In two joints of a robot arm, a wire bundle winds in round the joint's axis and must be tied to the link that turns. One design serves both joints: 600 a year.

Datum: the joint axis where it meets the link's inner wall; x toward the bundle's side, y across, z out from the wall.
- Tapped M3 holes in the wall at x = 0.5, y = ±7.
- The bundle is 9.8 thick in one joint and 8.6 in the other. Hold it with its middle about 17 from the axis, at z = 46, running along y.
- Use an ordinary cable tie; it must not slip along or off.
- Screw heads stand round the axis from radius 22 outward; keep inside them. In the joint with the 8.6 bundle, an earth screw also stands at x = 2, y = 15.5, with a washer 7 across; keep clear of it.
- Tugs of up to 20 N as the joint turns. Greased wires, dry air.

The tie point stands 46 mm off the wall, so an angle does the job: a 17 mm foot on the wall and a 49 mm leg that reaches out to the bundle. It is laser-cut from 3 mm S235, rounded at the edges, bent once, drilled and zinc-plated.

The leg's outer face lies 12.5 mm from the axis. A bundle of 9.8 or 8.6 mm tied against it has its middle at 17.4 or 16.8, so one bracket fits both joints.

Near the tip a 14 x 4 mm window leaves a cross bar 6 mm wide. The tie passes through the window and round the bar, and cannot slide off. At 22 mm wide, the farthest edge is 16.4 mm from the axis, inside the ring of screw heads, and the side passes the earth screw's washer with 1 mm to spare.

A 20 N tug at 46 mm bends the 22 x 3 leg at its root with about 28 N/mm², which mild steel carries easily.

The bundle bends round the leg's side and the tie round the bar. On square edges, as the laser leaves them, repeated tugs would chafe the wires and cut the tie. So the edges of the bar, the window and both sides are rounded to 0.5 mm. The bundle also comes in over a corner of the tip, not the same one in both joints, so both corners are cut to a radius of 2 mm.

The model, in CadQuery:

```python
"""Cable bracket."""

import cadquery as cq

SHEET = 3
CLEARANCE = {3: 3.4}
BRACKET_WIDTH, BRACKET_FOOT, BRACKET_LEG, BRACKET_HOLES, BRACKET_BAR, BRACKET_WINDOW = 22, 17, 49, (12, 7), 6, (14, 4)
BRACKET_EDGE_R, BRACKET_CORNER_R = 0.5, 2  # they spare the wires and the tie

BRACKET_WINDOW_AT = BRACKET_LEG - BRACKET_BAR - BRACKET_WINDOW[1] / 2


def make_cable_bracket():
    """An angle whose long leg ends in a cross bar, to which the bundle is tied.

    The origin is on the wall, in the middle of the leg's outer face. x points away from the bundle, and the joint's axis is at x = 12.5.
    """
    angle = (
        cq.Workplane("XZ")
        .polyline([(0, 0), (BRACKET_FOOT, 0), (BRACKET_FOOT, SHEET), (SHEET, SHEET), (SHEET, BRACKET_LEG), (0, BRACKET_LEG)])
        .close()
        .extrude(BRACKET_WIDTH / 2, both=True)
        .edges(cq.selectors.NearestToPointSelector((SHEET, 0, SHEET)))
        .fillet(SHEET)
        .edges(cq.selectors.NearestToPointSelector((0, 0, 0)))
        .fillet(2 * SHEET)
    )
    window = (
        cq.Workplane("YZ", origin=(0, 0, BRACKET_WINDOW_AT))
        .rect(*BRACKET_WINDOW)
        .extrude(SHEET)
        .edges("|X")
        .fillet(1)
    )
    bracket = angle.cut(window)
    bracket = bracket.edges("|X").edges(">Z").fillet(BRACKET_CORNER_R)  # the tip's corners
    rims = bracket.faces("|X").edges().filter(lambda edge: edge.Center().z > BRACKET_LEG / 2)
    bracket = rims.fillet(BRACKET_EDGE_R)  # bar, window and sides; it runs on along the foot

    # screw holes
    x, y = BRACKET_HOLES
    screw_holes = (
        cq.Workplane("XY")
        .pushPoints([(x, -y), (x, y)])
        .circle(CLEARANCE[3] / 2)
        .extrude(SHEET + 0.5)
    )
    return bracket.cut(screw_holes)


result = make_cable_bracket()
```
